Winding wires climb out of a transformer coil in an open slot in the bobbin's end flange, and turn back inward over the coil just below the flange's rim. The slot has to be closed and the wires held in it.

Heights are from the coil's axis.

- The slot is 4 mm wide and runs from 17 mm up to the flange's rim at 25.1 mm, where it is open.
- The flange is about 0.9 mm thick at the rim.
- The core's face lies at 13 mm, right beside the flange's outer face; nothing may get between them.
- An outer wrap is wound over the rim afterwards and can hold whatever lies under it.
- The wires are sleeved and carry up to 460 V.
- Up to 130 °C; varnish must soak in.
- Applied by hand.
- 200,000 a year, two on each coil; the second closes a like slot that carries no wires.

A strip of adhesive woven polyester tape closes the slot. The weave lets varnish through, and at 0.2 mm the tape adds little under the wrap. It is die cut flat and takes its one crease as it is stuck down.

The strip is 11.5 mm wide, so 3.75 mm sticks to the flange on each side of the 4 mm slot. On the flange's outer face it starts at 13.6 mm, 0.6 mm clear of the core and 3.4 mm below the slot's floor.

At the top it folds square over the rim and runs about 4 mm inward. That closes the slot's open end and puts the tail under the outer wrap, which holds it even if the adhesive softens with heat.

The model, in CadQuery:

```python
"""Anchor tape. Closes a lead slot in the near flange."""

import cadquery as cq

TONGUE = 25.4
LAYERS = 50
SHEET_PITCH = 0.52  # with coat and burr: a stacking factor of 0.96
WINDOW_L = 1.5 * TONGUE
STACK = LAYERS * SHEET_PITCH
BOBBIN_L = WINDOW_L - 0.8
FLANGE_H = 50.2
STACK_PLAY = 0.8
BORE_H = STACK + STACK_PLAY
TAPE_T, ANCHOR_W = 0.2, 11.5
ANCHOR_LAP = 4  # under the wrap
TAPE_Y = (BOBBIN_L + TAPE_T) / 2
ANCHOR_PATH = [(-TAPE_Y, BORE_H / 2 + TAPE_T), (-TAPE_Y, (FLANGE_H + TAPE_T) / 2), (ANCHOR_LAP - TAPE_Y, (FLANGE_H + TAPE_T) / 2)]
thickness = TAPE_T
radius = TAPE_T
width = ANCHOR_W

(start_y, start_z), (bend_y, bend_z), (end_y, end_z) = ANCHOR_PATH
half_t = thickness / 2

strip = (
    cq.Workplane("YZ")
    .polyline([
        (start_y - half_t, start_z),
        (bend_y - half_t, bend_z + half_t),
        (end_y, end_z + half_t),
        (end_y, end_z - half_t),
        (bend_y + half_t, bend_z - half_t),
        (start_y + half_t, start_z),
    ])
    .close()
    .extrude(width / 2, both=True)
)

# inside and outside of the bend
strip = (
    strip.edges("|X")
    .edges(cq.selectors.NearestToPointSelector((0, bend_y + half_t, bend_z - half_t)))
    .fillet(radius)
)
strip = (
    strip.edges("|X")
    .edges(cq.selectors.NearestToPointSelector((0, bend_y - half_t, bend_z + half_t)))
    .fillet(radius + thickness)
)

result = strip
```
